The floor of a plate reader's chamber, aluminium 218 mm wide and 382 mm deep, has to be insulated and darkened, since the chamber runs at 40 °C in a 20 °C room. With x from the chamber's middle and y from its front wall, in mm, the free area ends at 5 thick linings on the front and rear walls, at another on the left wall whose face is at x -104, and at a drawer bed that starts at x 41. Two nuts for the reader's feet, 8.7 in diameter and 2 high, stand on the floor at x -104 (y 47 and 297). A post stands on the floor from x -105.6 to -54.6 and y 144.5 to 154.5, and two heater boxes rest on spacers 6 in diameter and 5 high at x -81 (y 17, 89, 184 and 256) and x 28 (y 38 and 205); 1,000 readers a year need one each.

What is wanted is a layer that fills the space under the heater boxes and blocks heat and stray light. Black foam, 5 mm thick, is as high as the boxes' spacers, so it fills that gap without lifting them. Taken at 0.04 W/m K, it passes at most 0.04 x 0.05 x 20 / 0.005 = 8 W through its 0.05 m².

The sheet measures 139 x 372 mm and is cut with a steel-rule die. It fits exactly between the front and rear linings and ends 1 mm short of the drawer bed and 5 mm short of the left lining, which leaves 0.65 mm to the foot nuts. The post gets a notch 12 mm wide, open to the left edge, with 1 mm of clearance; the post reaches past that edge.

Six 6 mm holes fit closely round the spacers. The narrowest web, between a hole and the edge, is 9 mm, and all corners have a 2 mm radius.

The model, in CadQuery:

```python
"""Floor lining. Here y runs from the reader's front face, 28 mm ahead of the chamber's front wall."""

import cadquery as cq

DEPTH = 414
SEAM = 26
SHEET = 2
FRONT = SEAM + SHEET
BACK = DEPTH - 4
CHAMBER_X = 109
PORT_X = -26.5
NEST_Y = 150
NEST_W = 86.2
PLATE_W = 85.48
AIR_Y = 8
BED_X = (41, 81)
SEAT = 1
READ_X = PORT_X + (NEST_W - PLATE_W) / 2
READ_Y = NEST_Y + AIR_Y
FORK_T = 16
REBATE = 2.5
CROSS_X = -54
RAIL_L = 51
RAIL_H = 10
POST_T = 10
BOX_W = 92
BOX_Y = (81, 248)
LINING = 5
LINING_R = 2
LINING_HOLE = 6
LINED_Y = FRONT + LINING, BACK - LINING
BOX_NUTS = [(s * (BOX_W / 2 + 8.5), y) for s, y in ((-1, -36), (-1, 36), (1, -15))]
BOX_SCREWS = [(PORT_X + x, middle + y) for middle in BOX_Y for x, y in BOX_NUTS]
POST_AT = (READ_X + CROSS_X, READ_Y + FORK_T / 2 - REBATE + RAIL_H - SEAT)

left, right = 2 * LINING - CHAMBER_X, BED_X[0] - 1
front, back = LINED_Y
post_x = POST_AT[0] + RAIL_L / 2 + 1
post_y = POST_AT[1] - 1, POST_AT[1] + POST_T + 1

holes = cq.Workplane("XY").pushPoints(BOX_SCREWS).circle(LINING_HOLE / 2).extrude(LINING)

result = (
    cq.Workplane("XY")
    .polyline([
        (left, front),
        (right, front),
        (right, back),
        (left, back),
        (left, post_y[1]),
        (post_x, post_y[1]),
        (post_x, post_y[0]),
        (left, post_y[0]),
    ])
    .close()
    .extrude(LINING)
    .edges("|Z")
    .fillet(LINING_R)
    .cut(holes)
)
```
